A robot arm bolts to the turning output of a greased reducer, above open trays of parts. The output is open in the middle, so we need a cover that keeps the grease in.

The output's face is 50 mm across. It has a groove with an O-ring of 37 mm bore and 1 mm cord, and eight M3 threads on a 44 mm circle, at 15° each side of 0, 90, 180 and 270°. A 3 mm dowel stands on the same circle at 45° and passes on into the arm. The arm lies over the cover with a 50 mm seat and a 30 mm hole in its middle. Its seat will be cut to suit your thickness, but every millimetre comes off the arm's metal under the screws. The screws clamp with about 2 kN each. Quantity: 600 a year.

The arm's own screws can hold the cover, so it needs no fastening of its own. It becomes a plain 6061 disc trapped between output and arm, 49.9 mm across to drop into the 50 mm seat.

I keep it 1.5 mm thick, because its thickness is cut out of the arm's seat. The face toward the O-ring is turned flat and left without a groove, since the reducer has one. Eight holes of 3.4 mm pass the screws, and a ninth of the same size passes the dowel, so one drill and one jig do them all. The dowel must not locate the cover, and 0.2 mm of room round it sees to that. A 16 mm boss, 1.5 mm high, stands free in the arm's hole. The disc is turned and parted off from bar.

CAD program (CadQuery, mm):

```python
"""Output cap. Keeps the grease in the reducer.

z = 0 lies on the output's face and z points to the arm. The brief's angles are taken from the reducer's side, so they run clockwise here.
"""

import math
import cadquery as cq

LEAD_IN = 0.3
CLEARANCE = {2: 2.4, 2.5: 2.9, 3: 3.4, 4: 4.5, 8: 9}
OUTPUT_D = 50
OUTPUT_PCD = 44
OUTPUT_ANGLES = [quarter + side for quarter in (0, 90, 180, 270) for side in (-15, 15)]
OUTPUT_DOWEL_ANGLE = 45
CAP_T, CAP_BOSS_D, CAP_BOSS_H = 1.5, 16, 1.5


def polar(radius, angle):
    return radius * math.cos(math.radians(angle)), radius * math.sin(math.radians(angle))


def turned(*outline):
    """A round piece about z, from the (radius, z) corners of its half section."""
    return cq.Workplane("XZ").polyline(outline).close().revolve(360, (0, 0), (0, 1))


OUTPUT_SPOTS = [polar(OUTPUT_PCD / 2, angle) for angle in OUTPUT_ANGLES]
OUTPUT_DOWEL = polar(OUTPUT_PCD / 2, OUTPUT_DOWEL_ANGLE)


def cap_outline():
    rim, boss = OUTPUT_D / 2 - 0.05, CAP_BOSS_D / 2
    return [(0, 0), (rim, 0), (rim, CAP_T - LEAD_IN), (rim - LEAD_IN, CAP_T), (boss, CAP_T), (boss, CAP_T + CAP_BOSS_H - 0.5), (boss - 0.5, CAP_T + CAP_BOSS_H), (0, CAP_T + CAP_BOSS_H)]


CAP_SPOTS = [(x, -y) for x, y in [*OUTPUT_SPOTS, OUTPUT_DOWEL]]

holes = cq.Workplane("XY").pushPoints(CAP_SPOTS).circle(CLEARANCE[3] / 2).extrude(CAP_T + CAP_BOSS_H)
cap = turned(*cap_outline()).cut(holes)

result = cap
```
